The user of a walking-aid robot leans on this handle with up to 50 kg, straight down. Design it for an adult's whole hand, left or right. Five are made a year.

- It stands on a metal flange, 82 mm across, whose top is 915 mm above the floor.
- Four M4 screws come up through the flange on a 62 mm circle, at 45° to the grip, and reach 7 mm above it.
- A push button sits in the middle of the foot and is pressed from above. Neck 16 mm, head 18 mm across, nut 18 mm across flats, fitted from below with a socket wrench before the flange. Its body and tabs reach 33 mm below its head, into a 24 mm bore through the flange.
- The handle's top may be at most 1,100 mm above the floor.
- Bare hands, dry rooms, wiped clean.

A closed loop supports the grip at both ends and serves either hand. It is about 135 mm wide and 81 mm high, so its top is at 996 mm. The grip bar is 26 mm high and 28 mm deep with edges rounded to 2.5 mm; 45 mm of height below it leaves room for fingers over the button.

Each side strut takes half of 490 N. The lower part leans outward by about 29 mm and is 8 mm thick at its thinnest. Even as a free cantilever it sees 245 N × 29 mm on 283 mm³, or 25 MPa, below the 45 MPa or so that printed PA12 bears.

The foot is 82 mm across and 10 mm thick. Four bores take brass M4 inserts, because screws would strip plastic threads. Over the button's nut 5 mm of panel remains, with a 28 mm recess for the wrench.

It is printed in powder lying down, so the layers run round the loop, then painted.

The model, in OpenSCAD:

```openscad
/* Handle. */

$fn = 96;
eps = 0.01;

TOP_FLANGE_D = 82;
HANDLE_PCD = 62;
HANDLE_H = 81;
HANDLE_FOOT_T = 10;
HANDLE_DEPTH = 28;
HANDLE_EDGE = 2.5;
HANDLE_OUTSIDE = [[38, 1], [68, 34], [56, HANDLE_H]];
HANDLE_INSIDE = [[30, 5], [58, 35], [53, 55]];
OUTSIDE_R = 6;
INSIDE_R = 3;
INSERT_D = 5;
INSERT_L = 8;
// in the handle's foot
START_HOLE = 16.2;
START_PANEL = 5;
START_NUT_ROOM = 28;

EDGE_STEP = 7.5;  // degrees per facet of the rounded edges
FLAT = HANDLE_DEPTH / 2 - HANDLE_EDGE;  // half the depth between the rounded edges

function both_sides(half) =
    concat(half, [for (i = [len(half) - 1 : -1 : 0]) [-half[i][0], half[i][1]]]);

function unit(v) = v / norm(v);

// centre of an arc of radius r that rounds corner i of a convex outline
function arc_centre(pts, i, r) =
    let (n = len(pts),
         u = unit(pts[(i + n - 1) % n] - pts[i]),
         v = unit(pts[(i + 1) % n] - pts[i]))
    pts[i] + unit(u + v) * 2 * r / norm(u - v);

// disc with both rims rounded
module rounded_disc(r) {
    rotate_extrude()
        polygon(concat(
            [[0, -HANDLE_DEPTH / 2]],
            [for (a = [-90 : EDGE_STEP : 0])
                [r - HANDLE_EDGE + HANDLE_EDGE * cos(a), -FLAT + HANDLE_EDGE * sin(a)]],
            [for (a = [0 : EDGE_STEP : 90])
                [r - HANDLE_EDGE + HANDLE_EDGE * cos(a), FLAT + HANDLE_EDGE * sin(a)]],
            [[0, HANDLE_DEPTH / 2]]
        ));
}

module outside() {
    pts = both_sides(HANDLE_OUTSIDE);
    hull()
        for (i = [0 : len(pts) - 1]) {
            // the lowest corners are buried in the flange
            r = pts[i][1] > HANDLE_FOOT_T ? OUTSIDE_R : INSIDE_R;
            translate(arc_centre(pts, i, r)) rounded_disc(r);
        }
}

// opening between two depths, with its corner radius going from r1 to r2
module opening_layer(z1, z2, r1, r2) {
    pts = both_sides(HANDLE_INSIDE);
    hull()
        for (i = [0 : len(pts) - 1])
            translate(arc_centre(pts, i, INSIDE_R))
                translate([0, 0, z1]) cylinder(h = z2 - z1, r1 = r1, r2 = r2);
}

// point [radius, depth] on the rounded edge of the opening
function flare(a) =
    [INSIDE_R + HANDLE_EDGE * (1 - cos(a)), FLAT + HANDLE_EDGE * sin(a)];

module inside() {
    opening_layer(-FLAT, FLAT, INSIDE_R, INSIDE_R);
    for (side = [0, 1])
        mirror([0, 0, side])
            for (a = [0 : EDGE_STEP : 90 - EDGE_STEP]) {
                // each layer runs on along its own slope to overlap the next
                step = flare(a + EDGE_STEP) - flare(a);
                low = flare(a) - step;
                high = flare(a + EDGE_STEP) + step;
                opening_layer(low[1], high[1], low[0], high[0]);
            }
}

module loop() {
    rotate([90, 0, 0])
        difference() {
            outside();
            inside();
        }
}

difference() {
    union() {
        loop();
        cylinder(h = HANDLE_FOOT_T, d = TOP_FLANGE_D, $fn = 192);
    }
    for (a = [45 : 90 : 315])
        rotate([0, 0, a])
            translate([HANDLE_PCD / 2, 0, -eps])
                cylinder(h = INSERT_L + 0.5 + eps, d = INSERT_D);
    translate([0, 0, -eps])
        cylinder(h = HANDLE_FOOT_T + 2 * eps, d = START_HOLE);
    translate([0, 0, -eps])
        cylinder(h = HANDLE_FOOT_T - START_PANEL + eps, d = START_NUT_ROOM);
}
```
